On top of an outdoor machine, a small chamber holds the wires of two rain sensors. It is open below and stands over a flat deck; this part seals it.
- Datum is the console's centre, u lengthwise, v across, in mm.
- Chamber walls are 2 thick. Their outer faces lie at u −55, u −37.3 and v ±40, with corner radius 6 at the u −55 end.
- The gap between wall edge and deck is 1.6.
- Beyond u −37.3 a stop button slides up and down, and nothing may stand in its way.
- Inside, two screw bosses of 6 diameter go down to the deck at u −45, v ±33. They set the gap.
- Wires pass through the deck at u −46, within 8 × 18.
- Rain and hose jets from the side. One per machine, 4,000 machines a year.

The bosses fix the gap at 1.6 mm, so the seal only has to be thicker than that and soft. Closed-cell foam 2.5 mm thick is squeezed by 0.9 mm, or 36%. That takes up warp in two moulded parts without lifting the console off its bosses.

It is a plain frame, cut on a steel-rule die, with adhesive on the back so that it stays put while the console is lowered. The band is 3.7 mm wide under a 2 mm wall, so a small error in placing still leaves the wall on foam. At the three outer sides it stands 0.5 mm proud of the console. On the stop button's side it ends short of the wall's face, and the spare width lies inside. An edge flush with the wall, at u −37.3, would be too near: the button's skirt passes 0.3 mm from this wall and goes down to the deck, so a frame placed 0.5 mm off, or foam that bulges as it is squeezed, would stand in the button's way. The frame's edge therefore lies 0.7 mm further in, at u −38, and the inner edge at u −41. Placed 0.5 mm too near the button, the frame still has 0.5 mm to the skirt, which leaves room for the bulge. The band is 3 mm wide on this side, and 1.3 mm of the wall's 2 mm stands on foam, or 0.8 mm if the frame is placed 0.5 mm too far in. The frame passes the screw bosses with 0.8 mm to spare, and leaves the wires' opening free.

CAD program (build123d, mm):

```python
"""Rain gasket."""

import math
from build123d import *

PANEL_L = 110
PANEL_W = 80
PANEL_R = 6
STOP_U = -15
STOP_FLANGE = 44
STOP_ROOM = STOP_FLANGE / 2 + 0.3
CONSOLE_GASKET_T, CONSOLE_GASKET_W = 2.5, 3.7
EDGE_BACK = 0.7  # from the wall's face in to the frame's edge, to keep foam out of the stop button's way


def tan(degrees):
    return math.tan(math.radians(degrees))


def outline(ring, z=0.0, inset=0.0, lean=None):
    """The rounded outline of a clockwise ring at height z, moved in by inset, and each side further by its lean."""
    count = len(ring)
    spots = [Vector(x, y, z) for x, y, _ in ring]
    ways = [(spots[(k + 1) % count] - spots[k]).normalized() for k in range(count)]
    moves = [inset + (lean[k] if lean else 0) for k in range(count)]
    corners = []
    for k in range(count):
        a, b = ways[k - 1], ways[k]
        turn = a.cross(b).Z
        spot = spots[k] + (a * moves[k] - b * moves[k - 1]) / turn
        radius = max(ring[k][2] + math.copysign(1, turn) * inset, 0.5)
        reach = radius * tan(a.get_angle(b) / 2)
        middle = spot + (b - a).normalized() * (math.hypot(radius, reach) - radius)
        corners.append((spot - a * reach, middle, spot + b * reach))
    edges = []
    for k in range(count):
        edges += [Edge.make_three_point_arc(*corners[k]), Edge.make_line(corners[k][2], corners[(k + 1) % count][0])]
    return Wire(edges)


def prism(ring, z0, z1, inset=0.0, draft=0.0, at=None):
    """A ring raised from z0 to z1. It has its size at the height at (z0 if left out), and narrows upward by draft."""
    at = z0 if at is None else at
    if not draft:
        return Solid.extrude(Face(outline(ring, z0, inset)), (0, 0, z1 - z0))
    return Solid.make_loft([outline(ring, z, inset + (z - at) * tan(draft)) for z in (z0, z1)], ruled=True)


way = -1

wall, end, side = STOP_U + way * STOP_ROOM, way * (PANEL_L / 2 + 0.5), way * (PANEL_W / 2 + 0.5)
plan = [(wall, -side, 1), (wall, side, 1), (end, side, PANEL_R), (end, -side, PANEL_R)]
rim = [(wall + way * EDGE_BACK, -side, 1), (wall + way * EDGE_BACK, side, 1), *plan[2:]]
with BuildPart() as gasket:
    add(prism(rim, 0, CONSOLE_GASKET_T))
    add(prism(plan, 0, CONSOLE_GASKET_T, CONSOLE_GASKET_W), mode=Mode.SUBTRACT)

result = gasket.part
```
